A servo turns the column of a welding robot through a spur gear pair, and this is the small gear on the motor's shaft. The shaft points straight down.

All heights are from the motor's mounting face, along the shaft. The shaft is 22 mm in diameter, from a shoulder at 6 mm to its end at 55 mm. Its fixed key is 6 mm wide and its top is 13.4 mm from the axis. The mating gear has 68 teeth of module 2 and a 20° pressure angle. Its axis is 90 mm away and its teeth lie between 38 and 54 mm. The housing leaves a 54 mm bore round the shaft.

The motor gives 7.7 N m, 20 N m at peak, at about 3,000 rpm, and reverses constantly. The pair runs in grease. Yearly need: 200.

The centre distance fixes the tooth count: 2 × 90 / 2 − 68 = 22. The tip diameter is then 48 mm, 3 mm clear of the housing all round. The teeth run from 37 to 55 mm, so they overlap the mating face by 1 mm at each end.

At 20 N m the tooth force is 20 / 0.022 = 910 N. Over 16 mm of contact that bends the teeth at about 86 MPa. Wear from constant reversing matters more, so I use 42CrMo4 with induction-hardened teeth, each thinned by 0.1 mm for backlash.

The hub behind the teeth is 38 mm across, just under the 39 mm root circle, so the hob runs out freely. The keyway is broached right through and leaves about 5.5 mm between its corners and the tooth roots. The shaft points down, so nothing but friction would hold the gear up. An M6 set screw in the hub presses on the key.

The part in FreeCAD (millimetres):

```python
"""Waist pinion."""

import math
import FreeCAD as App
import Part
from FreeCAD import Vector

X, Z = Vector(1, 0, 0), Vector(0, 0, 1)
LEAD_IN = 0.5

# The servo's shaft
SHAFT, SHAFT_LENGTH, SHOULDER, KEY = 22, 55, 6, 6

GEAR_MODULE = 2
PINION_TEETH = 22
BACKLASH = 0.1
PINION_FACE, PINION_HUB = 18, 38


def spaced(count, first=0.0):
    return tuple(first + 360 * k / count for k in range(count))


def sin(degrees):
    return math.sin(math.radians(degrees))


def cos(degrees):
    return math.cos(math.radians(degrees))


def gear_gaps(teeth, start, end):
    """What lies round involute teeth of 20 degrees, with a gap on +x."""
    pitch_r = GEAR_MODULE * teeth / 2
    base_r, tip_r, root_r = pitch_r * cos(20), pitch_r + GEAR_MODULE, pitch_r - 1.25 * GEAR_MODULE

    def involute(r):
        pressure = math.acos(base_r / r)
        return math.degrees(math.tan(pressure) - pressure)

    def half(r):
        return 90 / teeth - math.degrees(BACKLASH / 2 / pitch_r) + involute(pitch_r) - involute(max(r, base_r))

    def polar(r, angle):
        return Vector(r * cos(angle), r * sin(angle), start)

    def spline(points):
        curve = Part.BSplineCurve()
        curve.interpolate(points)
        return curve.toShape()

    radii = [root_r + (tip_r - root_r) * k / 5 for k in range(6)]
    edges = []
    for middle in spaced(teeth, 180 / teeth):
        edges.append(spline([polar(r, middle - half(r)) for r in radii]))
        edges.append(Part.Arc(*[polar(tip_r, middle + side * half(tip_r)) for side in (-1, 0, 1)]).toShape())
        edges.append(spline([polar(r, middle + half(r)) for r in radii[::-1]]))
        edges.append(Part.Arc(*[polar(root_r, middle + angle) for angle in (half(root_r), 180 / teeth, 360 / teeth - half(root_r))]).toShape())

    gear = Part.Face(Part.Wire(edges)).extrude(Z * (end - start))
    return Part.makeCylinder(tip_r + 1, end - start, Vector(0, 0, start)).cut(gear)


PINION_START = SHAFT_LENGTH - PINION_FACE
PINION_SET_Z = 22
SET_SCREW, SET_DEPTH = 6, 8

# Hub, rim and bore, with a lead-in on each outer corner
hub_r = PINION_HUB / 2
tip_r = GEAR_MODULE * (PINION_TEETH + 2) / 2
bore_r = SHAFT / 2
corners = [
    (hub_r - LEAD_IN, SHOULDER),
    (hub_r, SHOULDER + LEAD_IN),
    (hub_r, PINION_START),
    (tip_r - LEAD_IN, PINION_START),
    (tip_r, PINION_START + LEAD_IN),
    (tip_r, SHAFT_LENGTH - LEAD_IN),
    (tip_r - LEAD_IN, SHAFT_LENGTH),
    (bore_r + LEAD_IN, SHAFT_LENGTH),
    (bore_r, SHAFT_LENGTH - LEAD_IN),
    (bore_r, SHOULDER + LEAD_IN),
    (bore_r + LEAD_IN, SHOULDER),
]
outline = Part.makePolygon([Vector(r, 0, z) for r, z in corners + corners[:1]])
part = Part.Face(outline).revolve(Vector(0, 0, 0), Z, 360)

part = part.cut(gear_gaps(PINION_TEETH, PINION_START, SHAFT_LENGTH))

# Keyway
key_top = SHAFT / 2 + 0.4 * KEY
part = part.cut(Part.makeBox(key_top + 0.3, KEY, SHAFT_LENGTH, Vector(0, -KEY / 2, 0)))

# Set screw, through the hub into the keyway
part = part.cut(Part.makeCylinder(SET_SCREW / 2, SET_DEPTH + 0.5, Vector(hub_r + 0.5, 0, PINION_SET_Z), -X))

result = part.removeSplitter()
Part.show(result)
```
